Below a filter screen, one part has to hold the shaft's lower bearing and the foot of the scraper post in line with the housing above.

Origin: shaft axis, at the plane where two stays end, z up. The stays stand at x = ±38.5, 12 across flats; from each a pin 8.97 across reaches 3 below the plane, tapped M5 for a 16 long screw. The bearing is a bush 18.05 × 8 with a 24 flange lying on the plane. The post is 8 square, centred at y = −37.5 and turned 36° clockwise seen from above. Its end lies at z = −4 and is tapped M4.

The bowl's wall is at radius 47.5, and sludge must fall past. Side loads on bearing and post stay under 250 N each, in oil or resin. 1,500 a year.

Three small attachments and a bearing call for a plate with arms, laser cut from 8 mm 316. The bearing bore, seats and slot are then machined in one set-up, which keeps the bearing true to the stays.

The arms are 15 wide, so most of the bowl stays open for sludge. The long pair reaches a radius of 46, 1.5 short of the wall. A 30 hub leaves 6 round the 18 bearing bore, and the bush fills the full thickness.

Counterbores 9 across and 3.5 deep take the stays' pins with 0.03 clearance. The pins do the centring, so the screw holes can be a loose 5.5.

A slot 8.05 wide and 4 deep, cut at 36°, sets the post's angle. A 4.3 hole below it takes the M4 screw.

The model, in CadQuery:

```python
"""Foot plate. The face that meets the stays lies on z = FOOT_T."""

import cadquery as cq

BUSH_D = 18
STAY_R = 38.5
SEAT_D = 9
SEAT_DEPTH = 3.5
FOOT_T, FOOT_HUB_D, FOOT_ARM, FOOT_FILLET = 8, 30, 15, 5
FOOT_HOLE = 5.5
POST_R, POST_SIDE, POST_ANGLE = 37.5, 8, 36
KEY_W, KEY_DEPTH, POST_HOLE = POST_SIDE + 0.05, 4, 4.3  # a slot in the foot plate sets the post's angle

plate = (
    cq.Workplane("XY")
    .slot2D(2 * STAY_R + FOOT_ARM, FOOT_ARM)
    .extrude(FOOT_T)
    .union(
        cq.Workplane("XY", origin=(0, -POST_R / 2, 0))
        .slot2D(POST_R + FOOT_ARM, FOOT_ARM, 90)
        .extrude(FOOT_T)
    )
    .union(cq.Workplane("XY").circle(FOOT_HUB_D / 2).extrude(FOOT_T))
)

# the corners where the arms meet the hub
plate = (
    plate.edges("|Z")
    .edges(
        cq.selectors.BoxSelector(
            (-FOOT_HUB_D / 2, -FOOT_HUB_D / 2, 0),
            (FOOT_HUB_D / 2, FOOT_HUB_D / 2, FOOT_T),
        )
    )
    .fillet(FOOT_FILLET)
)

plate = (
    plate.faces(">Z")
    .workplane(origin=(0, 0, 0))
    .hole(BUSH_D)
    .faces(">Z")
    .workplane(origin=(0, 0, 0))
    .pushPoints([(-STAY_R, 0), (STAY_R, 0)])
    .cboreHole(FOOT_HOLE, SEAT_D, SEAT_DEPTH)
    .faces(">Z")
    .workplane(origin=(0, 0, 0))
    .pushPoints([(0, -POST_R)])
    .hole(POST_HOLE)
)

key = (
    cq.Workplane("XY", origin=(0, -POST_R, FOOT_T))
    .transformed(rotate=(0, 0, -90 - POST_ANGLE))
    .rect(KEY_W, 2 * FOOT_ARM)
    .extrude(-KEY_DEPTH)
)

result = plate.cut(key)
```
